Hot nitrogen dries wafers in a spinning rotor. This manifold spreads it along the bowl. x across and y along, from the middle of its pad on the bowl.
- Pad: 46 × 170, with a gasket; eight 12 mm holes 18 apart along y; M4 threads at x ±18.5, y 0 and ±76.
- Gas: about 150 L/min at 1.7 bar and 80 °C, shared evenly by the eight holes.
- Heater: sits on the manifold's back and feeds it through an 8 mm port at y 30, sealed by a 9 × 1.5 O-ring. It has holes for M4 screws at x ±12, y −38 and 46.
- Temperature probe: 3 mm thick, 55 long, with an R 3/8 thread, entering from the +y end; its tip must lie in the heater's stream.
- Damp bowl air and dilute peroxide reach it. It must shed no particles.
- 300 a year.

Even drying needs nearly the same pressure at all eight outlets, so the gallery must be wide and the jets small. Eight 1 mm jets have 6.3 mm² together. The 15.3 mm gallery has 184, still 28 times as much beside the probe.

The body is 316L flat bar, 50 × 25, sawn to 170, milled to 46 × 24 and drilled. The jets come first, so that the gallery's drill removes their burrs. Electropolishing then smooths what the gas touches.

- **Gallery:** it is the core size of Rp 3/8, so both ends are simply tapped, one for the probe and one for a plug. 4.3 mm of steel remain above and below it.
- **Length 170:** it covers the pad and puts the probe's tip at 85 − 55 = 30, right under the heater's port.
- **O-ring seat, 12 × 1.15:** it squeezes the 1.5 mm ring by 23%.
- **Heater threads, M4 × 8:** at x ±12 they pass the gallery with 2.9 mm of wall.

The model, in CadQuery:

```python
"""Gas manifold. Fed from the heater on its back; its eight jets pass 150 L/min at 1.7 bar."""

import cadquery as cq

PITCH = {3: 0.5, 4: 0.7, 5: 0.8, 6: 1, 8: 1.25, 10: 1.5, 12: 1.75}
CLEAR = {3: 3.4, 4: 4.5, 5: 5.5, 6: 6.6, 8: 9, 12: 12.5, 16: 16.5, 20: 20.5, 25: 25.5, 30: 30.5}
PIPE_16, PIPE_8, PIPE_4, PIPE_38 = 7.72, 9.73, 13.16, 16.66  # ISO 7-1 ports Rp 1/16, 1/8, 1/4 and 3/8, parallel, in which the fittings' taper threads seal
PITCH.update({PIPE_16: 0.907, PIPE_8: 0.907, PIPE_4: 1.337, PIPE_38: 1.337, 16: 1.5, 20: 1.5, 22: 1, 25: 1.5, 30: 1.5})
CORE = {size: round(size - pitch, 1) for size, pitch in PITCH.items()}  # tap drills
SIDES = (-1, 1)
MANIFOLD_B = 46
MANIFOLD_L = 170
MANIFOLD_H = 24
GAS_GALLERY_Z = 12
MANIFOLD_SCREWS = [(x * 18.5, y * 76) for x in SIDES for y in (-1, 0, 1)]
NOZZLE_Y = [(k - 3.5) * 18 for k in range(8)]
JET_D = 1
PORT_DEPTH = 11
HEATER_OUT_Y = 30
HEATER_OUT_D = 8
HEATER_SCREWS = [(x * 12, y) for x in SIDES for y in (-38, 46)]
HEATER_RING_SEAT = (12, 1.15)

bar = (
    cq.Workplane("XY")
    .box(MANIFOLD_B, MANIFOLD_L, MANIFOLD_H, centered=(True, True, False))
    .pushPoints([(0, y) for y in NOZZLE_Y])
    .circle(JET_D / 2)
    .cutBlind(GAS_GALLERY_Z)
)

# Gallery, with a port at each end
bar = (
    bar.faces("<Y")
    .workplane(origin=(0, 0, GAS_GALLERY_Z))
    .cboreHole(CORE[PIPE_38], PIPE_38, PORT_DEPTH)
    .faces(">Y")
    .workplane(origin=(0, 0, GAS_GALLERY_Z))
    .hole(PIPE_38, PORT_DEPTH)
)

# Manifold screws, heater outlet with its ring seat, and the heater's blind threads,
# whose cores are drilled three pitches deeper
result = (
    bar.faces(">Z")
    .workplane(origin=(0, 0, 0))
    .pushPoints(MANIFOLD_SCREWS)
    .hole(CLEAR[4])
    .pushPoints([(0, HEATER_OUT_Y)])
    .cboreHole(HEATER_OUT_D, *HEATER_RING_SEAT, depth=MANIFOLD_H - GAS_GALLERY_Z)
    .pushPoints(HEATER_SCREWS)
    .cboreHole(CORE[4], 4, 8, depth=8 + 3 * PITCH[4])
)
```
